- Closes the back of a quadcopter's computer case, carries the computer, and ties the case to the body plate above.
- Datum: middle of the case's open back; x across, z up, y to the tail.
- Case: 122 × 108 mm, 6 mm corners, M3 inserts at (±55, ±48). It stands on a deck, held by four M3 screws from below. USB and antenna plugs enter the computer through its sides. The antenna socket stands out through a closed hole in a guard, which is screwed to the case's side.
- Posts, 5.5 mm across flats, run from that deck up to the body plate at x = ±50, y = 22. On the way they hold the battery deck, at z = −27 to −24, with its front edge at y = 16.
- Computer: 330 g, M3 holes at (±45, ±37), its back at y = −11 and its front at y = −49. Its network jack, 16 × 13.5 mm, stands 16.5 mm out of that back at (34, 24).
- Body plate: underside at z = 56, front edge at y = 2, M3 screws from above at x = ±31, y = 9. Beyond x = ±46 it reaches forward to y = −7, and screw heads 1.65 mm high hang under it at (±57, −0.5).
- Two 3.4 mm bench leads pass at (−14, 46.5). Supply and timing leads pass at z = −36, x = 0 to 20.
- A hard landing loads the computer with about 90 N.
- The computer is removed often. 12 a year.

If the lid carries the computer, the whole unit draws out of the case with its board in view. It can't do so on the aircraft: the battery deck stops the lid after 14 mm, and the computer needs 49 mm. So each time the side plugs, their guard, the leads behind the lid and the lug screws come off, the case's deck is unscrewed from its posts and lowered with the case, and the case comes off that deck before the lid is drawn. I print it in nylon, since pillars, lugs and openings then cost no extra set-up, and put heat-set inserts where screws are undone often.

The lid is 2 mm thick. Four pillars, 8 mm across and 11 mm long, hold the board at its depth. The jack then reaches through an 18 × 15.5 mm opening. A 7 × 12 mm slot passes the bench leads, and a 56 × 12 mm one the lower leads, with room for their plugs.

Two lugs reach back under the body plate to its screws. They are 10 mm wide and deepen from 8 mm at the tip to 13 mm at the lid, where bending is greatest. Their tops stand 2 mm above the case, so they meet the plate before it does, and the case's corners clear the plate's screw heads by 0.35 mm.

The part in CadQuery (millimetres):

```python
"""Computer lid. Carries the computer; its two lugs are screwed to the body plate (BOTTOM_PLATE). Here y = 0 lies 78 mm behind the case's open back; x and z count from the brief's datum."""

import cadquery as cq

M3_CLEAR = 3.4
INSERT_D = 4


def four(x, y, about=(0, 0)):
    """The corners of a rectangle of holes."""
    return [(about[0] + i * x, about[1] + j * y) for j in (-1, 1) for i in (-1, 1)]


def both(points):
    """Points of the +x side with their mirror images."""
    return [*points, *((-x, y) for x, y in reversed(points))]


PLATE = 2
BOTTOM_PLATE = 4
BATTERY_DECK = 3
ARM_Z, PLATE_GAP = 340, 30
FLOOR_Z = ARM_Z - PLATE_GAP / 2
BOTTOM_Z = FLOOR_Z - BOTTOM_PLATE
BATTERY_POST = 80
SENSOR_POST = 27
BATTERY_DECK_Z = BOTTOM_Z - BATTERY_POST - BATTERY_DECK
SENSOR_DECK_Z = BATTERY_DECK_Z - SENSOR_POST - PLATE
CASE = (122, 53, 108)
CASE_FRONT = -131
CASE_CORNER = 6
LID_T = 2
CASE_Z = SENSOR_DECK_Z + PLATE + CASE[2] / 2
CASE_BACK = CASE_FRONT + CASE[1]
LID_SCREWS = four(55, 48)
COMPUTER_SCREWS = four(45, 37)
COMPUTER_LIFT = 11
LUG_SCREWS = both([(31, -69)])
BOSS_D = 8
ETHERNET_AT = (34, 24)
ETHERNET_JACK = (16, 13.5, 16.5)
BENCH_SLOT = (12, 7)
BENCH_EXIT = (-14, 46.5)

top = BOTTOM_Z - CASE_Z
vent = cq.Sketch().rect(56, 12).vertices().fillet(4)
ethernet = cq.Sketch().rect(ETHERNET_JACK[0] + 2, ETHERNET_JACK[1] + 2).vertices().fillet(1)

part = (
    cq.Workplane("XZ", origin=(0, CASE_BACK, 0))
    .rect(CASE[0], CASE[2])
    .extrude(-LID_T)
    .edges("|Y")
    .fillet(CASE_CORNER)
    .pushPoints(LID_SCREWS)
    .circle(M3_CLEAR / 2)
    .cutBlind(-LID_T)
    .pushPoints([(0, -36)])
    .placeSketch(vent)
    .cutBlind(-LID_T)
    .pushPoints([ETHERNET_AT])
    .placeSketch(ethernet)
    .cutBlind(-LID_T)
    .pushPoints([BENCH_EXIT])
    .slot2D(*BENCH_SLOT, angle=90)
    .cutBlind(-LID_T)
    .pushPoints(COMPUTER_SCREWS)
    .circle(BOSS_D / 2)
    .circle(INSERT_D / 2)
    .extrude(COMPUTER_LIFT)
)

for x, y in LUG_SCREWS:
    lug = (
        cq.Workplane("YZ", origin=(x, 0, 0))
        .polyline([(CASE_BACK + 1, top - 13), (y + 5, top - 8), (y + 5, top), (CASE_BACK + 1, top)])
        .close()
        .extrude(5, both=True)
    )
    bore = cq.Workplane("XY", origin=(x, y, top)).circle(INSERT_D / 2).extrude(-7)
    part = part.union(lug).cut(bore)

result = part
```
